- Job: clamps the inner rings of a bearing pair on the end of a small drive screw, through a spacer 9 across with a 6.1 bore. It must not work loose at 6,000 rpm with reversals.
- Screw thread M6 x 0.75. The spacer's face is the datum; the thread runs on to 5.6 from it, where a coupling may begin.
- Thrust of 450 N either way must never unload the rings, so it needs at least 1,500 N of clamping.
- It is tightened along the axis through a 20 mm bore, with no room for an open spanner. Afterwards there is access from one side.
- The rings must not be tilted.
- Greased, indoors.
- Quantity: 3,000 a year.

The tool has to come through a 20 mm bore, so the nut is a plain hexagon, 12 across flats, for a deep socket. That allows free-cutting hexagon bar, turned and parted, then zinc plated.

It is 5 long, which stays 0.6 short of the coupling and gives more than six turns of thread. At 2.5 N m it clamps with about 2,100 N (T/0.2d), over four times the thrust.

The thread and the face that meets the spacer are cut in one chucking, so the face is square to the thread and doesn't tilt the rings. The corners are turned back at 45 degrees on that side, leaving a round face 12 across, and the thread has a lead-in.

An M3 hole through one flat takes a brass-tipped set screw, which locks the nut from the side without bruising the fine thread.

The part in CadQuery (millimetres):

```python
"""Locknut."""

import math

import cadquery as cq

CHAMFER = 0.4
FIXED = (6, 17, 6)
LOCKNUT_L = 5
LOCKNUT_FLATS = 12

nut = (
    cq.Workplane("XY")
    .polygon(6, LOCKNUT_FLATS / math.cos(math.radians(30)))
    .extrude(LOCKNUT_L)
)
cone = (
    cq.Workplane("XZ")
    .polyline([
        (0, 0),
        (LOCKNUT_FLATS / 2, 0),
        (LOCKNUT_FLATS / 2 + LOCKNUT_L, LOCKNUT_L),
        (0, LOCKNUT_L),
    ])
    .close()
    .revolve(360, (0, 0), (0, 1))
)
nut = nut.intersect(cone)

# A bore with a lead-in.
nut = nut.cut(cq.Workplane("XY").circle(FIXED[0] / 2).extrude(LOCKNUT_L))
nut = nut.faces("<Z").edges(cq.selectors.RadiusNthSelector(0)).chamfer(CHAMFER)

# M3 for the set screw
set_screw = (
    cq.Workplane("XZ", origin=(0, 0, LOCKNUT_L / 2))
    .circle(1.5)
    .extrude(-LOCKNUT_FLATS / 2)
)
nut = nut.cut(set_screw)

result = nut
```
